The stem joins a pipette's thumb button to its metering stop; its lower end decides where the stroke ends. Take the button's shoulder as 0 and measure downward.

- The button's plastic hub goes into the stem: 9.18 mm across, 8 mm long, with a 9.5 mm barb whose square top is at 3.0 mm. The barb tapers off by 4.2 mm.
- The lower end, at 31 mm, lands flat on a plastic stop ring that runs from 7.5 to 12.6 mm across.
- It slides in a plastic guide with a 10.7 mm bore.
- A 7 mm screw rises up to 14 mm into the lower end.
- The thumb may press with 50 N.
- It is in sight and handled with gloves; steam at 121 °C, 70% ethanol.
- The instrument is weighed in grams, so keep it light.
- 60,000 a year, one in each pipette.

This is a sliding, visible part that sets a length, so I make it from stainless 304 tube, turned to length, tumbled and polished. The tube is 10.5 mm across with a 0.8 mm wall. It runs with 0.2 mm of play in the guide, and its 8.9 mm bore clears the screw by 0.95 mm all round.

The top is bored to 9.1 mm for 8.5 mm, so the hub presses in with 0.08 mm. A groove 9.7 mm across, from 2.9 to 4.2 mm, takes the barb and keeps the stem from pulling off.

The groove leaves a wall of 0.4 mm, the weakest section. Its area is 12.7 mm², so 50 N gives 4 MPa. The tube weighs about 6 g.

The model, in build123d:

```python
"""Stem, standing on its lower end at z = 0; the button's shoulder is at z = 31. BUTTON_Z and STEM_Z are heights in the whole pipette."""

from math import radians, tan
from build123d import *

BASE = (Align.CENTER, Align.CENTER, Align.MIN)
DRAFT = 0.6
BUTTON_Z = 263
HUB_L = 8
STEM_D, STEM_WALL, STEM_SEAT_D, STEM_Z = 10.5, 0.8, 9.1, 232
STEM_GROOVE = (9.7, 2.9, 1.3)


def post(d, z0, z1, mode=Mode.ADD, draft=DRAFT):
    """A round of diameter d at z0 that narrows toward z1."""
    radii = (d / 2, d / 2 - abs(z1 - z0) * tan(radians(draft)))[::1 if z1 > z0 else -1]
    with Locations((0, 0, min(z0, z1))):
        if draft:
            Cone(*radii, abs(z1 - z0), align=BASE, mode=mode)
        else:
            Cylinder(d / 2, abs(z1 - z0), align=BASE, mode=mode)


length, (groove_d, start, width) = BUTTON_Z - STEM_Z, STEM_GROOVE
with BuildPart() as stem:
    with BuildSketch():
        Circle(STEM_D / 2)
        Circle(STEM_D / 2 - STEM_WALL, mode=Mode.SUBTRACT)
    extrude(amount=length)
    post(STEM_SEAT_D, length - HUB_L - 0.5, length, Mode.SUBTRACT, 0)  # bored for the button's hub
    post(groove_d, length - start - width, length - start, Mode.SUBTRACT, 0)

result = stem.part
```
